- **Job:** carry two insulated leads in a vacuum chamber's port and seal the port round them. 500 a year.
- **Port:** stainless, bored 38.2 mm for a 38.1 mm weld end, wall 18 mm thick. The rim is fused flush with the vacuum face, without filler. Measure everything from that rim toward the air.
- **Leads:** two parallel axes, 20 mm apart, centred on the port.
- **Sleeves:** each lead hangs in a Kovar sleeve. Its foot is 14.97 mm across and 2.5 mm long, with its underside at 17.2 mm. Below the foot a thin cone starts at 13.6 mm across, with a 0.2 mm root radius, and narrows toward the vacuum. It must flex without touching.
- **Live part:** a 13 mm cap on one lead starts at 33.2 mm. Leave 7 mm of air or more.
- **Loads on one sleeve:** 200 N toward the vacuum, or 4.9 N·m of bending.
- **Heat:** one furnace run at 820 °C to braze the sleeves in, then 450 °C bakes.

The rim has to weld without upsetting the brazed sleeves, so the part is a deep cup. Its lip is 0.8 mm thick for 2 mm and fuses with little heat; behind it the wall is 1.55 mm. I turn it from 304L bar, which welds readily to the port. The outside is 38.1 mm, toleranced under size only, so it always enters.

The floor is 4 mm thick. Each seat is 15 mm H7 and 2 mm deep, and steps down to a 14.2 mm hole. The ledge stops the foot, and the hole leaves 0.3 mm a side round the cone, which takes its root radius. The seat fits closely when cold because the steel grows away from the sleeve by about 0.05 mm a side in the furnace, which opens the gap for filler. Five millimetres of steel remain between the seats.

At 21.6 mm the back stands clear of the port wall. The floor is recessed 2.4 mm, which puts the back rim nearest the live cap, at 11.8 mm.

CAD program (CadQuery, mm):

```python
"""Weld adapter. A cup with its rim on z = 0, a recessed back, and two stepped seats in its floor."""

import cadquery as cq

PITCH = 20  # between the leads
ADAPTER_D = 38.1
ADAPTER_L = 21.6
LIP_BORE = 36.5
LIP_L = 2
CUP_BORE = 35
CUP_DEPTH = 15.2
CUP_R = 0.8
EDGE = 0.2
FLOOR = 4
BACK_Z = CUP_DEPTH + FLOOR
RECESS_D = 36.5  # in the back: keeps the earthed floor away from the live caps
RECESS_R = 0.5
PASS_D = 14.2  # leaves the sleeve's cone free
SEAT_D = 15  # H7
SEAT_L = 2
SEATS = [(0, -PITCH / 2), (0, PITCH / 2)]

cup = cq.Workplane("XY").circle(CUP_BORE / 2).extrude(CUP_DEPTH).faces(">Z").edges().fillet(CUP_R)
lip = cq.Workplane("XY").circle(LIP_BORE / 2).extrude(LIP_L)
back = cq.Workplane("XY", origin=(0, 0, BACK_Z))
recess = back.circle(RECESS_D / 2).extrude(ADAPTER_L - BACK_Z).faces("<Z").edges().fillet(RECESS_R)

adapter = (
    cq.Workplane("XY")
    .circle(ADAPTER_D / 2)
    .extrude(ADAPTER_L)
    .edges("%CIRCLE")
    .chamfer(EDGE)
    .cut(cup)
    .cut(lip)
    .cut(recess)
)

# mouth of the recess
adapter = adapter.faces(">Z").edges(cq.selectors.RadiusNthSelector(0)).chamfer(EDGE)

adapter = (
    adapter.copyWorkplane(cq.Workplane("XY", origin=(0, 0, BACK_Z)))
    .pushPoints(SEATS)
    .cboreHole(PASS_D, SEAT_D, SEAT_L)
)

# mouths of the seats
adapter = (
    adapter.edges("%CIRCLE")
    .filter(lambda e: e.Center().z > BACK_Z - EDGE and e.radius() < SEAT_D)
    .chamfer(EDGE)
)

result = adapter
```
